We need a coupling between a motor shaft and a 70 mm fan rotor that runs at 33,000 rpm; 80 a year.

Take z = 0 at the clip on the shaft, where the coupling stands.

- Shaft: 4 mm, ending at z = 10.4, with a closed flat 0.4 deep from z = 5.6 to 9.2.
- Below: a 9 mm hole up to z = 2.4, then four screw heads whose inner edges lie at least 4.55 from the axis, up to z = 4.1.
- Rotor: a web from z = 12.4 to 16.4 with a 6.03 mm bore. Under it is a hexagonal socket, 10.1 across flats and 4 deep.
- An M6 flanged lock nut, 6.8 high, clamps the web.
- An M3 screw from above holds the nose cone; its end reaches down to z = 20.9.

Peak torque is 0.19 N m. Thrust pulls the rotor upward with 14 N. Run-out is what matters most.

Run-out decides how this is made: the shaft's bore, the rotor's seat and the shoulder are cut in one chucking. The stock is hexagon bar, 10 mm across flats, so the drive for the rotor's socket is there already.

The shoulder is at 12.4 mm. Above it a 6 mm stem, 14 long, takes the M6 nut outside and an M3 thread, 7 deep, inside. Between the two threads under 1 mm of wall is left, hence 7075-T6.

Below, the hexagon is turned to an 8 mm foot, 4.8 high. It clears the 9 mm hole by 0.5 all round and the screw heads by at least 0.55.

The bore is 4 mm and 10.7 deep, so the shaft doesn't bottom. Two M3 set screws at z = 7.4, 120 degrees apart, press the shaft against the bore. One sits in the closed flat, whose shoulder stops the thrust from drawing the coupling off.

The part in CadQuery (millimetres):

```python
"""Shaft adapter. Its hexagon keys the rotor; z = 0 is its lower face."""

import math
import cadquery as cq

LEAD_IN = 0.5
MOTOR_Z = 50
SHAFT_D = 4
CLIP_T = 0.6
WEB_Z = 63
ADAPTER_Z = MOTOR_Z + CLIP_T
ADAPTER_AF = 10
ADAPTER_L = WEB_Z - ADAPTER_Z
STEM_D = 6
STEM_L = 14
ADAPTER_FOOT_D, ADAPTER_FOOT_L = 8, 4.8  # it turns between the motor screws' heads
ADAPTER_BORE_L, ADAPTER_DRILL_L, SET_SCREW_Z = 10.7, 11.3, 7.4
SET_SCREW_ANGLES = (0, 120)  # the first bears in the shaft's flat; together they press the shaft into its bore
TIP_THREAD, TIP_DRILL_L, TAP_DRILL = 7, 8.5, 2.5
DRILL_POINT = 118


def point_depth(d):
    """The height of a drill's point."""
    return d / 2 / math.tan(math.radians(DRILL_POINT / 2))


def turned(*points):
    """A profile of (radius, z) points, revolved about the z axis."""
    return cq.Workplane("XZ").polyline(points).close().revolve(360, (0, 0), (0, 1))


top, drill = ADAPTER_L + STEM_L, SHAFT_D - 0.2

# round foot, hexagon and stem
adapter = (
    cq.Workplane("XY")
    .circle(ADAPTER_FOOT_D / 2)
    .extrude(ADAPTER_FOOT_L)
    .faces(">Z")
    .workplane()
    .polygon(6, ADAPTER_AF / math.cos(math.radians(30)))
    .extrude(ADAPTER_L - ADAPTER_FOOT_L)
    .faces(">Z")
    .workplane()
    .circle(STEM_D / 2)
    .extrude(STEM_L)
    .faces(">Z")
    .edges()
    .chamfer(LEAD_IN + 0.1)
)

# reamed seat for the 4 mm shaft, M3 for the spinner's screw, and lead-ins on the hexagon's corners
seat = turned(
    (0, 0),
    (SHAFT_D / 2 + 0.3, 0),
    (SHAFT_D / 2, 0.3),
    (SHAFT_D / 2, ADAPTER_BORE_L),
    (drill / 2, ADAPTER_BORE_L),
    (drill / 2, ADAPTER_DRILL_L),
    (0, ADAPTER_DRILL_L + point_depth(drill)),
)
tip = turned(
    (0, top),
    (0, top - TIP_DRILL_L - point_depth(TAP_DRILL)),
    (TAP_DRILL / 2, top - TIP_DRILL_L),
    (TAP_DRILL / 2, top - TIP_THREAD),
    (1.5, top - TIP_THREAD),
    (1.5, top),
)
corners = turned(
    (ADAPTER_AF / 2 + 0.1, ADAPTER_L),
    (ADAPTER_AF / 2 + 1.1, ADAPTER_L - 1),
    (ADAPTER_AF / 2 + 1.1, ADAPTER_L),
)
adapter = adapter.cut(seat).cut(tip).cut(corners)

set_screw = cq.Workplane("XZ", origin=(0, 0, SET_SCREW_Z)).circle(1.5).extrude(ADAPTER_AF)
for angle in SET_SCREW_ANGLES:
    adapter = adapter.cut(set_screw.rotate((0, 0, 0), (0, 0, 1), angle))

result = adapter
```
